- Closes the window through which a saw's speed board is fitted, and brings in two cords and a fuse.
- Datum: the left fixing hole, M4, tapped in the steel housing plate. Positions are right, then up.
- Second M4 hole: 127, 0. A 3.9 mm tapping screw into plastic behind: 126, −11.5.
- Window: 108 × 44, corners rounded to 3, centred at 64, −1.
- Mains cord and motor cord: snap-in bushings for 14 × 12.6 holes with flats, at 38, 0.5 and 89.5, 0.5.
- Fuse holder: snap-in, 12.2 mm hole, at 21, −13.
- The plate's lower edge is 32 below the datum and runs from 8 to 121; from there its corners slant up to −33, 7 and 166, 23.
- Mains parts lie behind it, so any metal here must be earthed and fingers kept out. Cords get tugged.
- 2,000 a year, in a dusty shop.

A flat cover is enough, since the snap-in parts set their own depth. I cut it by laser from 1.5 mm mild steel and powder coat it; at this volume a punch tool would not pay, and no bend is needed.

It overlaps the window by nearly 5 mm all round, which keeps dust and fingers out, and stops 4 mm above the plate's lower edge. The lower corners are cut back at a slant.

The bushing holes have flats 12.6 mm apart, so a twisted cord cannot turn its bushing. The three fixing holes are 4.5 mm.

Powder insulates, so toothed washers under the two M4 screws bite through it and earth the panel to the housing. The third screw, into plastic, plays no part in that; it holds the lower right corner down.

CAD program (OpenSCAD, mm):

```openscad
// Cord panel, seen from outside: x is right, y is up. The datum, the left fixing hole, is at (-14, -123).

$fn = 96;

INSERT_SCREWS = [[30, 162], [100, 163], [139, 27], [112, -134.5]];
CORD_PANEL_T = 1.5;
CORD_PANEL_SCREWS = [[-14, -123], [113, -123]];
CORDS = [[24, -122.5], [75.5, -122.5]];
FUSE = [7, -136];

eps = 0.01;

// x, y, radius; counter-clockwise
corners = [
    [-20, -93, 8], [-31, -113, 8], [-5, -151, 5],
    [107, -151, 5], [125, -127, 5], [103, -93, 6]
];

function xy(c) = [c[0], c[1]];
function unit(v) = v / norm(v);

// Arc that rounds the convex corner p between its neighbours
function corner_arc(before, p, after, radius) =
    let (
        a = unit(before - p),
        b = unit(after - p),
        inward = unit(a + b),
        half = acos(a * b) / 2,
        centre = p + inward * radius / sin(half),
        middle = atan2(-inward[1], -inward[0]),
        sweep = 180 - 2 * half,
        steps = ceil($fn * sweep / 360)
    )
    [for (i = [0 : steps])
        let (angle = middle - sweep / 2 + sweep * i / steps)
        centre + radius * [cos(angle), sin(angle)]];

module rounded_polygon(corners) {
    n = len(corners);
    polygon([
        for (i = [0 : n - 1])
            each corner_arc(
                xy(corners[(i + n - 1) % n]),
                xy(corners[i]),
                xy(corners[(i + 1) % n]),
                corners[i][2]
            )
    ]);
}

// for 14 x 12.6 strain relief bushings
module bushing() {
    intersection() {
        circle(r = 7);
        square([20, 12.6], center = true);
    }
}

difference() {
    linear_extrude(CORD_PANEL_T)
        rounded_polygon(corners);

    translate([0, 0, -eps])
        linear_extrude(CORD_PANEL_T + 2 * eps) {
            for (p = concat(CORD_PANEL_SCREWS, [INSERT_SCREWS[3]]))
                translate(p) circle(d = 4.5);

            translate(FUSE) circle(d = 12.2);

            for (p = CORDS)
                translate(p) bushing();
        }
}
```
